A flying boat's fin is a laminate whose hollow middle layer, 6 mm thick, holds leads and a servo. This piece closes its right side. Coordinates are x from the nose (aft negative) and z from the keel, in mm.

- Leading edge: from (-707, 61), leaning 41° aft, up to the nacelle floor at (-769, 132).
- Top: the floor's underside, to (-869, 135).
- Rear: rudder hinge, down to the hull bottom at (-836, 40).
- Wing: z 55 to 61; the fin stands in a slot 18 wide, flush below.
- The hull's side butts on it at x -776, below z 55, with a corner radius of 1.25.
- Side load on the whole fin: 0.75 N m at the wing.
- It flies at up to 32 m/s, in spray.
- 100 a year.

The wing's slot is 18 mm wide and the middle layer takes 6, so each cheek can be 6 mm foam. Set apart by the middle layer, the two make a stiff sandwich: over 137 mm of chord at the wing they have a section modulus of about 7,100 mm³, so 0.75 N m gives only 0.1 MPa.

This side has no openings, and so it seals the leads and servo from the right. The lower edge is stepped. It passes through the wing, and only behind x -776 does it go on down to the hull's bottom, where the hull's side butts against it. The step's inner corner has a 1.25 mm radius, which the cutter leaves anyway.

The leading edge has a 5 mm chamfer at 45° on the outer face, to ease the air round the thick fin. That is why it is routed and not just cut out.

The part in OpenSCAD (millimetres):

```openscad
// Right fin cheek, lying flat: x is the brief's x and y its z; the inner face is at z = 0 and the outer face at z = 6.

$fn = 96;

SHEET = 6;
HINGE_GAP = 1;  // the tape bends over this length
WINDOW_R = 1.25;
CROWN_Z = 100.5;
STEP_X = -540;
STEP_H = 10;  // the step and the rise of the afterbody
AFT_RISE = 4.6;
SIDE_X = [-45.7, -776];
WING_TOP = 61;
WING_Z = WING_TOP - SHEET;
FIN_LE_X = -707;
FIN_SWEEP = 41;
FIN_CHAMFER = 5;
RUDDER_FOOT = [-837, 40];
RUDDER_RAKE = 19;
MOTOR_AT = [-731, 0, 168];
DOWN_THRUST = 1.5;
FLOOR_Z = -37;
eps = 0.01;

function ahead(p, heading, distance) = p + distance * [cos(heading), sin(heading)];

// Where two lines cross.
function meet(p, heading, q, other) =
    ahead(p, heading, ((q[0] - p[0]) * sin(other) - (q[1] - p[1]) * cos(other)) / sin(other - heading));

// A point of the nacelle in the side view.
function on_nacelle(x, z) =
    ahead(ahead([MOTOR_AT[0], MOTOR_AT[2]], -DOWN_THRUST, x), 90 - DOWN_THRUST, z);

FIN_ROOT = [FIN_LE_X, WING_TOP];
FIN_LE = 90 + FIN_SWEEP;
HINGE_LINE = 90 + RUDDER_RAKE;
FIN_TE = ahead(RUDDER_FOOT, RUDDER_RAKE, HINGE_GAP / 2);
FLOOR_LINE = [on_nacelle(0, FLOOR_Z), -DOWN_THRUST];
FIN_HEAD = meet(FIN_ROOT, FIN_LE, FLOOR_LINE[0], FLOOR_LINE[1]);
KEEL_LINE = [ahead([STEP_X, STEP_H], 90 - AFT_RISE, SHEET), 180 - AFT_RISE];

// Under the wing, the hull's side lies in its notch and butts on it.
module cheek_outline() {
    corner = [SIDE_X[1], WING_Z];
    offset(r = -WINDOW_R) offset(delta = WINDOW_R)
        polygon([
            meet(FIN_TE, HINGE_LINE, KEEL_LINE[0], KEEL_LINE[1]),
            meet(corner, 90, KEEL_LINE[0], KEEL_LINE[1]),
            corner,
            [FIN_LE_X, WING_Z],
            FIN_ROOT,
            FIN_HEAD,
            meet(FIN_TE, HINGE_LINE, FLOOR_LINE[0], FLOOR_LINE[1])
        ]);
}

// The chamfer along the leading edge, on the outer face.
module fin_chamfer() {
    translate([FIN_ROOT[0], FIN_ROOT[1], SHEET])
        rotate([90, 0, FIN_SWEEP])
            linear_extrude(height = 4 * CROWN_Z, center = true)
                polygon([
                    [eps, eps],
                    [-FIN_CHAMFER - eps, eps],
                    [eps, -FIN_CHAMFER - eps]
                ]);
}

difference() {
    linear_extrude(height = SHEET) cheek_outline();
    fin_chamfer();
}
```
